Half of the cover for the neck and shoulders of a figure-shaped console. Heights are from the floor, other sizes from the neck's vertical axis.

- Above: the head has an opening of 150 × 91 mm with rounded sides. Its edge lies between 853 and 879 up. The neck must end inside the head without touching it.
- Inside the neck: a locating plate of 142 × 80.8 mm, 880 to 886 up.
- Below: frame parts reach 675.5 up. At front and back, a fixing block 40 wide has its flat outer face 105.1 from the axis, and reaches up to 696.
- Around it: a chest cover with a neckline 186 wide at 783 up, dipping to 695 at the front and 701 at the back. A 7 mm foam cord seals the cover's inside to the shoulders.
- A separate post carries the head. This cover bears only itself and the foam.
- Mains housing; water and gel get spilt on it.
- 600 halves a year.

The shape is a thin, flowing shell with almost no load, inside a mains housing. I vacuum form it in flame-retardant ABS, 3 mm thick after drawing.

Formed in one piece, the neck would stand on its plug with almost no draft, in a deep draw that thins the sheet. I part it in the plane through both sides of the neck, where it is widest, so each half draws straight off. Front and back are alike, so one tool makes both.

The neck is 148 mm wide, which leaves 1 mm on each side in the head's opening. It ends at 890, above the opening's highest edge, so no gap shows. The foot is 268 × 217 mm and starts at 677, clear of the frame. There the front is almost flat over the middle 40 mm, so the fixing block bonds across its full width, over 19 mm of height.

The seam and both ends are cut level. The seam allows a bond line of 0.15 mm.

The model, in build123d:

```python
"""Yoke half."""

import math
from functools import cache
from itertools import accumulate, pairwise
from build123d import *

WALL = 3  # after vacuum forming
HEM_R = 226
YOKE_Z, NECK_TOP, YOKE_SEAM = 677, 890, 0.15  # both ends and the bond line between its halves
NECK_A = 74
NECK_B = 44
NECK_FULL = 3
YOKE = ((664, 134, 108.5, 2.6), (678, 134, 108.5, 2.6), (692, 134, 108.5, 2.6), (708, 134, 108, 2.6), (729, 133, 105, 2.7), (755, 128, 94.5, 2.8), (774, 115, 81, 2.8), (786, 103, 71, 2.8),
        (793, 93, 65.5, 2.8), (799, 85, 61, 2.8), (808, 79, 56, 2.8), (828, 76, 49, 3), (850, NECK_A, NECK_B + 0.5, NECK_FULL),
        (876, NECK_A, NECK_B - 0.5, NECK_FULL), (903, NECK_A, NECK_B - 1, NECK_FULL))


def rim_point(a, b, fullness, turn):
    reach = (abs(math.sin(turn)) ** fullness + abs(math.cos(turn)) ** fullness) ** (-1 / fullness)
    return Vector(-a * reach * math.sin(turn), b * reach * math.cos(turn))


def closed_curve(points):
    return Wire([Edge.make_spline(points, periodic=True, parameters=list(range(len(points) + 1)))])


@cache
def body(rows, inset=0, rings=36, points=40, grading=1):
    """A smooth solid along z through rows, with its skin moved in by inset. A grading over 1 sets the rings closer at its foot."""
    run = [0, *accumulate(math.dist(a[:3], b[:3]) for a, b in pairwise(rows))]
    guides = [Edge.make_spline([Vector(s, row[k]) for s, row in zip(run, rows)], parameters=run).geom_adaptor() for k in range(4)]

    def skin(s, turn):
        z, a, b, fullness = (guide.Value(s).Y() for guide in guides)
        return rim_point(a, b, fullness, turn) + Vector(0, 0, z)

    def inside(s, turn):
        out = (skin(s, turn + 0.001) - skin(s, turn - 0.001)).cross(skin(s + 0.1, turn) - skin(s - 0.1, turn))
        return skin(s, turn) - out.normalized() * inset

    sections = [[inside(run[-1] * i ** grading / (rings - 1) ** grading, math.tau * k / points) for k in range(points)] for i in range(rings)]
    for end in (0, -1):
        level = sum(p.Z for p in sections[end]) / points
        sections[end] = [Vector(p.X, p.Y, level) for p in sections[end]]
    return Solid.make_loft([closed_curve(section) for section in sections])


with BuildPart() as yoke:
    add(body(YOKE))
    add(body(YOKE, WALL), mode=Mode.SUBTRACT)
    with Locations((0, -YOKE_SEAM / 2, YOKE_Z)):
        Box(2 * HEM_R, HEM_R, NECK_TOP - YOKE_Z, align=(Align.CENTER, Align.MAX, Align.MIN), mode=Mode.INTERSECT)

result = yoke.part
```
